A machine's floor beams have seats on which a heavier rail may be fitted later, and we need 3,200 clips a year to hold its foot down. Each seat is 180 mm across and 90 mm along the rail, with an M10 thread 65 mm either side of the rail's centreline. The later rail's foot ends 57 mm from that centreline, and packing level with the foot will lie outside the bolt. Until then the clip is bolted flat on the seat and carries no load. It must not stick out beyond the seat, where people walk past.

A plain block with one hole does this. It is 30 mm wide, so about a bolt 65 mm from the centreline it reaches from 50 to 80 mm. That laps the later foot by 7 mm, rests on the packing outside the bolt, and stays 10 mm inside the seat's edge. The 70 mm length leaves 10 mm of seat at each end.

The 11 mm hole sits in the middle, so the clip fits either side of the rail and either way round. Its inner edge lies 59.5 mm from the centreline, 2.5 mm clear of the foot.

S235 flat, 15 mm thick, is sawn to length and drilled in a jig. Tumbling takes off the sharp edges before painting.

The model, in CadQuery:

```python
"""Seat clip."""

import cadquery as cq

CLEAR = {3: 3.4, 4: 4.5, 5: 5.5, 6: 6.6, 8: 9, 10: 11, 12: 13.5, 16: 16.5, 20: 20.5}
CLIP = (30, 70, 15)

result = (
    cq.Workplane("XY")
    .box(*CLIP, centered=(True, True, False))
    .faces(">Z")
    .workplane()
    .hole(CLEAR[10])
)
```
